Top half of a toy's twin gearbox, 50,000 a year. Datum: joint plane z 0, output axis x 0, centreline y 0. Both sides are alike:

- 2 x 12 mm gear pins lie in the joint at x -30.3, -20.2, -10.1, starting at y 31.75, 34.35, 36.7.
- A 3 mm output shaft starts at y 31; its 6 mm hub runs from y 47.1 to 49.7.
- Gears of 7.9 mm radius start at y 33.6, 36.2, 38.8 and 41.4. The first three are 8.3 long, the last 5.7. Tooth load: 20 N.
- The motor, 20.1 x 15.1 x 25, has its axis at x -37, z 7.6 and its front at y 29.9. Bosses: front 6.15 x 1.7, rear 10 x 2.3. Its 2 mm shaft stands out of the rear boss, to y 1.3. Its pinion, 6.3 across, ends at y 39.3. Tags rise at y 7.4.

The case brings 3 mm dowels, 9 high, at (-54, -20) and (-20, 8), and under each motor's front boss a rib 6 wide, from y 30 to 31.4. Screws of 2.9 mm at (-49.5, ±43), (-12, ±26), (13.6, ±45) go down through cover and case into the hull. The hull's walls are at y ±50.5. Keep fluff out.

The gear pins and output shafts lie in the joint, so the cover holds the upper half of every bearing seat and nothing has to be threaded in. ABS is stiff enough to keep the seats in line. The deck and the roofs are 1.4 mm thick, and the trough's side walls, which hold the output shaft, 2.3 to 3.3 mm.

A trough on each side is 11.4 mm deep. The pinion reaches 10.7 mm above the joint, so it clears. The trough's walls and ribs across it carry the pins, and leave each of the three gears on them 0.25 mm of play at either end, measured at the joint. Draft narrows this higher up, to 0.11 mm at the first gear's rim, which still clears. The six screw holes lie at both ends of each trough and beside it, close to the tooth loads.

A hood covers both motors and closes to within 0.1 mm of the cans' sides. Its mouth is flared, so it finds them by itself. A stop of three ribs stands between their rear bosses. Windows let the tags through, and three slots over each motor let heat out.

The dowels enter 3.1 mm holes before the half seats reach their pins, so the pins are not pinched.

The model, in CadQuery:

```python
"""Gearbox cover."""

import math
import cadquery as cq

DRAFT = 1.0
RIB_DRAFT = 0.6
ROOT_R = 0.4
PEG_HOLE_D = 3.1
CLEAR_D = 3.2
BOSS_D = 6.0
SIDES = (-1, 1)  # left, right
AXLE_D = 3.0
CENTRES, STAGES, MOTOR_ANGLE = 10.1, 3, 48.5
GEAR_Y = 33.6
GEAR_STEP = 2.6
GEAR_LENGTH = 8.3
GEAR_PLAY = 0.25
PIN_D = 2.0
PIN_LENGTH = 12.0
CASE_Y, CASE_WALL, CASE_DEPTH, COVER_DEPTH = 49.7, 1.4, 8.6, 11.4
MOTOR_D, MOTOR_FLATS, MOTOR_LENGTH, MOTOR_BOSS_D, MOTOR_Y = 20.1, 15.1, 25.0, 6.15, 29.9  # 130-size can
MOTOR_TAIL = 2.3
TERMINAL_X = 4.0
TERMINAL_BACK = 22.5
GEARBOX_SCREWS = [(x, s * y) for x, y in ((-49.5, 43.0), (-12.0, 26.0), (13.6, 45.0)) for s in SIDES]
GEARBOX_DOWELS = [(-54.0, -20.0), (-20.0, 8.0)]
DECK_X = (-58.5, -7.0)
SHAFT_Y = 31.0
OUTPUT_HUB_D = 6.0
PINION_ROOM_D, PINION_PLAY = 7.3, 1.0  # the recess behind the pinion, which takes the motor's end play
HOOD_LEAD = 0.6
PIN_XS = [-(STAGES - k) * CENTRES for k in range(STAGES)]
GEAR_YS = [GEAR_Y + k * GEAR_STEP for k in range(STAGES + 1)]
PIN_YS = [min(y + (GEAR_LENGTH - PIN_LENGTH) / 2, CASE_Y - 1 - PIN_LENGTH) for y in GEAR_YS[:STAGES]]
TROUGH_Y = (GEAR_Y - GEAR_PLAY, GEAR_YS[STAGES - 1] + GEAR_LENGTH + GEAR_PLAY)
MOTOR_X = PIN_XS[0] - CENTRES * math.cos(math.radians(MOTOR_ANGLE))
MOTOR_Z = CENTRES * math.sin(math.radians(MOTOR_ANGLE))


def lean(height, angle=DRAFT):
    return abs(height) * math.tan(math.radians(angle))


def span(middle, size):
    return middle - size / 2, middle + size / 2


def both(half):
    return -half, half


def sided(side, a, b):
    return tuple(sorted((side * a, side * b)))


def block(x, y, z, draft=DRAFT):
    """A drafted block: x by y at z[0], narrowing toward z[1]."""
    way = math.copysign(1, z[1] - z[0])
    plane = cq.Plane(origin=(sum(x) / 2, sum(y) / 2, z[0]), xDir=(1, 0, 0), normal=(0, 0, way))
    return cq.Workplane(plane).rect(x[1] - x[0], y[1] - y[0]).extrude(abs(z[1] - z[0]), taper=draft)


def flared(x, y, z, draft=DRAFT):
    """A drafted block: x by y at z[0], widening toward z[1]."""
    more = lean(z[1] - z[0], draft)
    return block((x[0] - more, x[1] + more), (y[0] - more, y[1] + more), z[::-1], draft)


def corners(body):
    """The edges at which two faces meet in a sharp inside corner."""
    solid = body.solids().val()
    found = []
    for edge in solid.Edges():
        middle = edge.positionAt(0.5)
        normals = [face.normalAt(middle) for face in edge.ancestors(solid, "Face").Faces()]
        if len(normals) == 2 and normals[0].cross(normals[1]).Length > 0.3:
            # out of one face and into the other: still in the material only at an inside corner
            if solid.isInside(middle + (normals[0] - normals[1]) * 0.01):
                found.append(edge)
    return found


def post(at, d, length, way):
    """A round post, d across."""
    return cq.Workplane(cq.Plane(origin=at, xDir=(1, 0, 0), normal=way)).circle(d / 2).extrude(length)


COVER_TROUGH_X = (MOTOR_X - 4.2, CASE_DEPTH)
MOTOR_ROOM = (span(MOTOR_X, MOTOR_D + 0.4), both(MOTOR_Y + 0.3), MOTOR_Z + MOTOR_FLATS / 2 + 0.05)


def trough(side, x, depth, grow=0.0):
    """The room for one train of gears, up from the joint; grown by CASE_WALL it is the outside."""
    share = grow / CASE_WALL
    y = (TROUGH_Y[0] + share * (MOTOR_Y + 0.2 - TROUGH_Y[0]), TROUGH_Y[1] + share * (CASE_Y - TROUGH_Y[1]))
    return block((x[0] - grow, x[1] + grow), sided(side, *y), (0, depth + grow))


def motor_hood(grow=0.0):
    (x0, x1), (y0, y1), top = MOTOR_ROOM
    return block((x0 - grow, x1 + grow), (y0 - grow, y1 + grow), (0, top + grow))


def hood_mouth():
    """The lead-in that finds the motors."""
    (x0, x1), (y0, y1), _ = MOTOR_ROOM
    return block((x0 - HOOD_LEAD, x1 + HOOD_LEAD), (y0 - HOOD_LEAD, y1 + HOOD_LEAD), (0, 2.4 * HOOD_LEAD), 30)


def pillow_ribs(side, depth):
    """Ribs that carry the pins, and keep each gear in its own plane."""
    ribs = []
    for x, y in zip(PIN_XS, GEAR_YS):
        for a, b in ((TROUGH_Y[0], y - GEAR_PLAY), (y + GEAR_LENGTH + GEAR_PLAY, TROUGH_Y[1])):
            if b - a > 1:
                ends = (a - (a == TROUGH_Y[0]), b + (b == TROUGH_Y[1]))
                ribs.append(flared(span(x, 3.6), sided(side, *ends), (0, depth + 0.5), RIB_DRAFT))
    return ribs


def bearing_seats(side):
    way = (0, side, 0)
    return [*(post((x, side * (y - 0.1), 0), PIN_D + 0.06, PIN_LENGTH + 0.2, way) for x, y in zip(PIN_XS, PIN_YS)),
            post((0, side * (SHAFT_Y - 0.2), 0), AXLE_D + 0.15, 4, way),  # blind: its floor takes the end thrust
            post((0, side * (TROUGH_Y[1] - 1), 0), OUTPUT_HUB_D + 0.2, 5, way)]


def gearbox_half(trough_x, depth):
    """The deck, standing on the joint, and at each side a trough with a screw at both ends and one beside it."""
    z = (0, CASE_WALL)
    half = block((DECK_X[0], PIN_XS[0]), both(CASE_Y), z)
    half = half.union(block((PIN_XS[0] - 1, DECK_X[1]), both(MOTOR_Y + 1), z))
    for side in SIDES:
        half = (
            half.union(trough(side, trough_x, depth, CASE_WALL))
            .union(block((trough_x[1], GEARBOX_SCREWS[-1][0] + BOSS_D / 2 + 0.4),
                         sided(side, 2 * GEARBOX_SCREWS[-1][1] - CASE_Y, CASE_Y), z))
            .union(block(both(4), sided(side, SHAFT_Y - 2, SHAFT_Y), (0, 3.4)))
        )
    half = half.union(motor_hood(CASE_WALL)).cut(motor_hood()).cut(hood_mouth())
    for side in SIDES:
        half = half.cut(trough(side, trough_x, depth))
    walls = [edge for edge in corners(half) if edge.Length() > CASE_DEPTH - 0.1]
    half = half.newObject(walls).fillet(CASE_WALL / 2)  # along and up the walls

    for side in SIDES:
        for rib in pillow_ribs(side, depth):
            half = half.union(rib)
    roots = [edge for edge in corners(half) if abs(edge.positionAt(0.5).y) > TROUGH_Y[0]]
    half = half.newObject(roots).fillet(ROOT_R)  # round the ribs

    for side in SIDES:
        for seat in bearing_seats(side):
            half = half.cut(seat)
    screws = cq.Workplane("XY", origin=(0, 0, -3)).pushPoints(GEARBOX_SCREWS).circle(CLEAR_D / 2).extrude(6)
    return half.cut(screws)


top = MOTOR_ROOM[2]
cover = gearbox_half(COVER_TROUGH_X, COVER_DEPTH)
for side in SIDES:  # the stop between the motors' rear bearings, clear of their shafts
    cover = cover.union(flared(span(MOTOR_X + side * 3, 1.2), both(MOTOR_Y - MOTOR_LENGTH - MOTOR_TAIL - 0.2),
                               (2.5, top + 0.5), RIB_DRAFT))
cover = cover.union(flared(span(MOTOR_X, MOTOR_D + 1), both(0.5), (2.5, top + 0.5), RIB_DRAFT))
stop_roots = [
    edge for edge in corners(cover)
    if abs(edge.positionAt(0.5).y) < MOTOR_Y - MOTOR_LENGTH and edge.positionAt(0.5).z > 3
]
cover = cover.newObject(stop_roots).fillet(ROOT_R)

for side in SIDES:
    for d, start in ((MOTOR_BOSS_D + 0.1, MOTOR_Y - 1), (PINION_ROOM_D, GEAR_Y - PINION_PLAY)):  # the seat of the motor's boss, and the pinion's recess
        y = sided(side, start, TROUGH_Y[0] + 0.5)
        cover = cover.cut(flared(span(MOTOR_X, d), y, (MOTOR_Z, 0), RIB_DRAFT))
        cover = cover.cut(post((MOTOR_X, y[0], MOTOR_Z), d, y[1] - y[0], (0, 1, 0)))

roof = cq.Workplane("XY", origin=(MOTOR_X, 0, top - 0.5))
terminal_windows = (
    roof.pushPoints([(0, side * (MOTOR_Y - TERMINAL_BACK)) for side in SIDES])
    .rect(2 * TERMINAL_X + 4.5, 3.4)
    .extrude(3.5)
)
vents = roof.rarray(4.5, 44, 3, 2).rect(2, 10).extrude(3.5)
dowels = cq.Workplane("XY", origin=(0, 0, -1)).pushPoints(GEARBOX_DOWELS).circle(PEG_HOLE_D / 2).extrude(4)
cover = cover.cut(terminal_windows).cut(vents).cut(dowels)

result = cover
```
